This bracket, used in pairs, holds a parking brake's caliper in front of a turret that turns on a pillar. Take the lower corner at the turret's front face as datum. The caliper's post has a flat back 88.95 mm forward, reaching 52 mm up, and two M8 screws enter the bracket from it at heights of 12 and 40 mm. A round brake cylinder of 84 mm stands between the pair, whose inner faces are 88.9 mm apart. Its air fitting, 15 mm across corners, points sideways through one bracket, 44 mm forward and 66 mm up with the brake released. It rises with the caliper, by up to 3 mm as the linings wear. Braking pushes each bracket sideways with 1.1 kN at the post. The space in front of the turret is free to 115 mm up. Forty are made a year, for indoor use.

The screws run into the bracket's front edge, so the plate must be thick enough to be tapped edgewise. In 19.05 mm S355 an M8 thread leaves about 5.5 mm on each side. The threads are 25 mm deep.

The plate is laser-cut and welded to the turret by its 105 mm high root. Taken as a plain cantilever, 1.1 kN x 89 mm on that root gives 15 MPa, so the brake's pull hardly bends it. Only the lower part meets the post, so the upper front corner is cut off at a slope and rounded to 20 mm.

A 22 mm hole lets the air fitting through with 3.5 mm all round when the brake is released. With the caliper risen by its full 3 mm, 0.5 mm is left above the fitting, so the hole must not be made smaller. Only one bracket of the pair needs it, but both have it, so one cut part serves either side.

CAD program (CadQuery, mm):

```python
"""Caliper lug."""

import cadquery as cq

T10 = 9.53
T16 = 15.88
T19 = 19.05
T25 = 25.4
DISC_T = T10  # of the three brake discs
PITCH = {5: 0.8, 6: 1, 8: 1.25, 10: 1.5, 12: 1.75, 16: 2, 20: 2.5}
TAP_DRILL = {5: 4.2, 6: 5, 8: 6.8, 10: 8.5, 12: 10.2, 16: 14}
COLUMN_LENGTH = 2240
FLANGE_T = 24
COLUMN_TOP = T25 + COLUMN_LENGTH + FLANGE_T
SLEW_GAP = 2
SLEW_FLANGE_T = 25
SLEW_NECK = 30
SLEW_SHOULDER = 156
SLEW_DISC_D = 372
SLEW_TOP = COLUMN_TOP + FLANGE_T + SLEW_SHOULDER
PAD_T = 4
PAD_IN = 17
ANVIL_AIR = 1
GUIDE_Y = 64
SLEW_POST_HIGH = 38.1
TANDEM_CYLINDER_LENGTH = 94  # two pistons on one rod and twice the springs, for the slew
TANDEM_CYLINDER_PORT = 7
TURRET_Z = SLEW_TOP + SLEW_GAP + SLEW_FLANGE_T  # underside of its base
TURRET_LONG = 250
LUG_HIGH, LUG_NOSE, LUG_HOLE = 105, 45, 22
POST_SCREW, POST_SCREWS_Z, POST_TAPPED = 8, (12, 40), 25  # the caliper's post is screwed to the lugs' ends, and draws the caliper out forward
SLEW_DISC_TOP = SLEW_TOP - SLEW_NECK + DISC_T
CALIPER_RISE = T25 - DISC_T - ANVIL_AIR - PAD_T  # of its plate over the disc
CALIPER_TOP = CALIPER_RISE + T16
LUG_LONG = SLEW_DISC_D / 2 - PAD_IN + GUIDE_Y - SLEW_POST_HIGH / 2 - TURRET_LONG / 2
BRAKE_PORT_Z = SLEW_DISC_TOP + CALIPER_TOP + TANDEM_CYLINDER_LENGTH - TANDEM_CYLINDER_PORT


def drill_depth(thread, depth):
    return depth + 3 * PITCH[thread]


def blind_thread(body, plane, points, thread, depth):
    """A tapped hole with its core hole, at the points of the plane."""
    face = cq.Workplane(plane)
    body = body.copyWorkplane(face).pushPoints(points).hole(thread, depth)
    return body.copyWorkplane(face).pushPoints(points).hole(TAP_DRILL[thread], drill_depth(thread, depth))


LUG_END = cq.Plane(origin=(-LUG_LONG, 0, T19 / 2), xDir=(0, 1, 0), normal=(-1, 0, 0))
LUG_THREADS = [(z, 0) for z in POST_SCREWS_Z]

lug = (
    cq.Workplane("XY")
    .polyline([(0, 0), (0, LUG_HIGH), (-LUG_NOSE, LUG_HIGH), (-LUG_LONG, LUG_NOSE + 15), (-LUG_LONG, 0)])
    .close()
    .extrude(T19)
    .edges("|Z and (not >X) and (not <Y)")
    .fillet(20)
)
fitting = (
    cq.Workplane("XY")
    .center(TURRET_LONG / 2 - SLEW_DISC_D / 2 + PAD_IN, BRAKE_PORT_Z - TURRET_Z)
    .circle(LUG_HOLE / 2)
    .extrude(T19)
)
lug = lug.cut(fitting)  # for the brake's fitting
lug = blind_thread(lug, LUG_END, LUG_THREADS, POST_SCREW, POST_TAPPED)

result = lug
```
